- Closes a robot vacuum's dust bin and carries its handle; opened by one thumb over a waste bin.
- Datum: floor under the robot's centre; x forward, y left, z up, mm.
- Bin: 103 x 92 outside, centred at x -10.5; rim z 70, wall 2. A 2 mm foam seal lies between rim and cover.
- Hinge: 2 mm pins along x at y -49.8, z 71.4; gaps of 12.2 between the bin's lugs, centred on x -40.5 and 19.5. Opens 180°.
- Barb on the bin's left wall: 8 wide at x -10.5, underside z 51.4, tip y 48.
- Handle: swings on 2 mm pins along y at x -10.5, z 75.7; 71.4 wide over its arms, crossbar 38 behind the pins.
- Filter inside: top edge z 67.3, x -58 to -44; must not ride up.
- The robot's lid has feet at z 73.9, x 32 to 39, y ±8.
- Load: full bin, about 2 N, hung from the handle. 100,000 a year.

With its underside at z 71.4, the cover squeezes the 2 mm seal to 1.4, and its 2.2 mm plate stays 0.3 mm below the lid's feet. A thin lip under the plate drops inside the bin's wall and lines the two up.

The catch is part of the moulding: an arm 18 mm wide and 1.7 thick that hangs 20 mm down to the barb. It overlaps the barb by about 0.7 mm. Bending it clear strains the root by 1.5 x 1.7 x 0.7 / 20² = 0.45%, which ABS stands many times, and takes about 4 N. A flared lip below gives the thumb its hold, and the same push lifts the cover.

The handle folds flat, so a hollow 3.7 mm deep under and beside its crossbar makes room for a fingertip. Two short ribs underneath stop just above the filter. The catch, the handle's lugs and the hinge knuckles need slides in the mould.

CAD program (build123d, mm):

```python
"""Bin cover."""

import math
from functools import cache
from build123d import *

def polar(radius, angle, about=(0, 0)):
    return (about[0] + radius * math.cos(math.radians(angle)), about[1] + radius * math.sin(math.radians(angle)))


SIDES = (1, -1)  # left, right
DRAFT = 1
PIN_PRESS = 1.97
PIN_RUN = 2.12
BIN = (-62, 41, -46, 46)
BIN_WALL = 2.2
BIN_X = (BIN[0] + BIN[1]) / 2
COVER_Z, HANDLE_T, HANDLE_L, HANDLE_Y = 71.4, 4.2, 38, 35.7
HANDLE_Z = COVER_Z + BIN_WALL + HANDLE_T / 2
COVER_HINGE_Y = -49.8
COVER_HINGE_XS = (BIN_X - 30, BIN_X + 30)
KNUCKLE_W = 12
CATCH_Y = BIN[3] + 1.2
CATCH_Z = 51.4
CATCH_W = 18
CATCH_T = 1.7
CATCH_LIP = 4
FILTER_H = 43
FILTER_Z = 45.8


def oblong(x0, x1, y0, y1, r=0, grow=0):
    with BuildSketch() as s:
        with Locations(((x0 + x1) / 2, (y0 + y1) / 2)):
            size = abs(x1 - x0) + 2 * grow, abs(y1 - y0) + 2 * grow
            RectangleRounded(*size, r) if r else Rectangle(*size)
    return s.sketch


def centred(length, width, r=0, at=(0, 0)):
    return oblong(at[0] - length / 2, at[0] + length / 2, at[1] - width / 2, at[1] + width / 2, r)


def discs(d, *spots):
    with BuildSketch() as s:
        with Locations(*(spots or [(0, 0)])):
            Circle(d / 2)
    return s.sketch


def outline(points, r=0):
    with BuildSketch() as s:
        with BuildLine():
            Polyline(*points, close=True)
        make_face()
        if r:
            fillet(s.vertices(), r)
    return s.sketch


def belt(*circles):
    """The outline of a band drawn counter-clockwise round circles, each (centre, radius)."""
    leave = [math.degrees(math.atan2(b[1] - a[1], b[0] - a[0]) - math.acos((r - q) / math.dist(a, b))) for (a, r), (b, q) in zip(circles, circles[1:] + circles[:1])]
    with BuildSketch() as s:
        with BuildLine():
            for k, (centre, r) in enumerate(circles):
                after, q = circles[(k + 1) % len(circles)]
                CenterArc(centre, r, leave[k - 1], (leave[k] - leave[k - 1]) % 360)
                Line(polar(r, leave[k], centre), polar(q, leave[k], after))
        make_face()
    return s.sketch


def frame(first, *holes):
    with BuildSketch() as s:
        add(first)
        for hole in holes:
            add(hole, mode=Mode.SUBTRACT)
    return s.sketch


def tapered(sketches, z0, z1, draft=DRAFT, on=Plane.XY, r0=0, r1=0):
    """Solids extruded from z0 to z1, whose sides lean in by the draft on the way; r0 and r1 round the edges of those two ends."""
    base, solids = on.offset(z0), []
    way = base.z_dir * math.copysign(1, z1 - z0)
    for sketch in sketches if isinstance(sketches, list) else [sketches]:
        for face in sketch.faces():
            solid = Solid.extrude(base.location * face, way * abs(z1 - z0))
            sides = [f for f in solid.faces() if abs(f.normal_at().dot(way)) < 0.5]
            solid = solid.draft(sides, Plane(base.origin, z_dir=way), draft) if draft else solid
            for r, end in ((r0, 0), (r1, -1)):
                if r:
                    solid = solid.fillet(r, solid.faces().sort_by(Axis(base.origin, way))[end].edges())
            solids.append(solid)
    return solids


def blend(radius):
    """Rounds the corners in which the last feature meets the piece."""
    fillet(edges(Select.NEW), radius)


def pad(sketches, z0, z1, draft=DRAFT, on=Plane.XY, r0=0, r1=0, root=0):
    add(tapered(sketches, z0, z1, draft, on, r0, r1))
    if root:
        blend(root)


def pocket(sketches, z0, z1, draft=DRAFT, on=Plane.XY, r0=0, r1=0):
    add(tapered(sketches, z0, z1, draft, on, r0, r1), mode=Mode.SUBTRACT)


ACROSS = Plane.XZ  # sketches in x and z; a height on it is -y
AHEAD = Plane.YZ  # sketches in y and z; a height on it is x


def bin_outline(grow=0):
    return oblong(*BIN, 4.5 + grow, grow)


BARB_W, COVER_AXIS, CATCH_KNEE = 8, (COVER_HINGE_Y, COVER_Z), CATCH_Z - 2.4
CATCH_INSIDE = [(CATCH_Y - 0.1, COVER_Z), (CATCH_Y + 0.15, CATCH_KNEE - 0.6), (CATCH_Y + CATCH_LIP + 0.4, CATCH_KNEE - CATCH_LIP - 0.8)]
HANDLE_LUG = (HANDLE_Y + 0.25, HANDLE_Y + 3.25)


@cache
def make_bin_cover():
    top, lip = COVER_Z + BIN_WALL, -BIN_WALL - 0.1
    with BuildPart() as p:
        pad(bin_outline(1), COVER_Z, top, 0)
        outer = CATCH_Y + CATCH_T  # the catch: a thumb under its lip bends it off the barb and lifts the cover
        pad(outline([(BIN[3], top), (BIN[3], COVER_Z), *CATCH_INSIDE, (outer + CATCH_LIP, CATCH_KNEE - CATCH_LIP), (outer, CATCH_KNEE), (outer, top)]), BIN_X - CATCH_W / 2, BIN_X + CATCH_W / 2, 0, AHEAD)
        pocket(oblong(BIN_X - BARB_W / 2 - 0.3, BIN_X + BARB_W / 2 + 0.3, CATCH_Z - 0.02, CATCH_Z + 4), -BIN[3], -outer - 1, 0, ACROSS)
        with BuildSketch(mode=Mode.PRIVATE) as knuckle:
            add([discs(2 * BIN_WALL, COVER_AXIS), oblong(COVER_HINGE_Y, BIN[2], COVER_Z, top)])
            add(discs(PIN_PRESS, COVER_AXIS), mode=Mode.SUBTRACT)
        for x in COVER_HINGE_XS:
            pad(knuckle.sketch, x - KNUCKLE_W / 2, x + KNUCKLE_W / 2, 0, AHEAD)
        pad(frame(bin_outline(lip), bin_outline(lip - 1.2)), COVER_Z + 0.5, COVER_Z - 2.9, 0)
        pad([centred(10, 1.4, 0.4, (BIN[0] + 11, y)) for y in (-25, 25)], COVER_Z + 0.5, FILTER_Z + FILTER_H / 2 + 0.3)  # keep the filter down
        scoop = (BIN_X - HANDLE_L + 10, 0)  # room for a finger under the handle
        pad(centred(21.6, 33.6, 7.8, scoop), COVER_Z + 0.5, COVER_Z - 3.2, 10)
        pocket(centred(18.6, 30.6, 6.3, scoop), top, COVER_Z - 1.5, 10)
        lug = frame(belt(((BIN_X, HANDLE_Z), 2.8), ((BIN_X - 4, top - 0.7), 0.5), ((BIN_X + 4, top - 0.7), 0.5)), discs(PIN_RUN + 0.08, (BIN_X, HANDLE_Z)))
        for side in SIDES:
            pad(lug, side * HANDLE_LUG[0], side * HANDLE_LUG[1], 0, ACROSS)
    return p.part


result = make_bin_cover()
```
